Inside the head of a delivery robot, a plate holds the 10.1 inch touchscreen in its frame and carries the computer that drives it. Seen from the middle of the screen's flat back, which measures 235 x 148 mm, the frame has four bosses for 2.9 mm tapping screws, level with that back at 126 to each side, 48 up and down, and the head's rear shell presses from behind at the same points; the computer, 95 g, has M3 holes on 102 x 64 about the middle, needs 8 mm of air under it, and sends a flat lead forward into the screen 80 to one side. The room is 275 x 175, indoors and dry, for 2,000 heads a year.

The frame's bosses end level with the screen's back, so a flat plate can touch both, and no bends are needed. It is laser-cut from 1.5 mm 5052, which doesn't rust and so stays bare.

At 266 x 112 mm it reaches just past the bosses at each side and backs the screen across its full width. Four 3.2 mm holes let the screws pass from the rear shell into the frame, so the same four screws hold shell, plate and screen.

The computer stands on four pressed-in standoffs, in 4.2 mm holes on its own pattern; they make the plate and computer one unit to fit. Their length counts from the plate's front face, so 8 mm standoffs would leave only 6.5 mm of air; they must be 10 mm long, which leaves 8.5. A slot of 16 x 50 mm, 80 mm to one side, lets the flat lead through to the screen without a fold round the plate's edge.

The part in CadQuery (millimetres):

```python
"""Screen plate. Presses the touchscreen into the bezel and carries the head's computer.
z = 0 is its rear face, on the computer's side; the screen's back lies at z = 1.5."""

import cadquery as cq

SIDES = (1, -1)  # left, right
SHEET = 1.5
MAST_BOARD_INSET = 4
BEZEL_SCREWS = [(sx * 126, sv * 48) for sx in SIDES for sv in SIDES]
HEAD_BOARD = (110, 72)


def corners(size, inset):
    """The four holes of a board."""
    return [(sx * (size[0] / 2 - inset), sy * (size[1] / 2 - inset)) for sx in SIDES for sy in SIDES]


STANDOFF_HOLE = 4.2

plate = cq.Workplane("XY").rect(266, 112).extrude(SHEET).edges("|Z").fillet(6)
window = cq.Workplane("XY").center(80, 0).rect(16, 50).extrude(SHEET).edges("|Z").fillet(4)
drills = (
    cq.Workplane("XY")
    .pushPoints(BEZEL_SCREWS)
    .circle(3.2 / 2)
    .pushPoints(corners(HEAD_BOARD, MAST_BOARD_INSET))
    .circle(STANDOFF_HOLE / 2)
    .extrude(SHEET)
)

result = plate.cut(window).cut(drills)
```
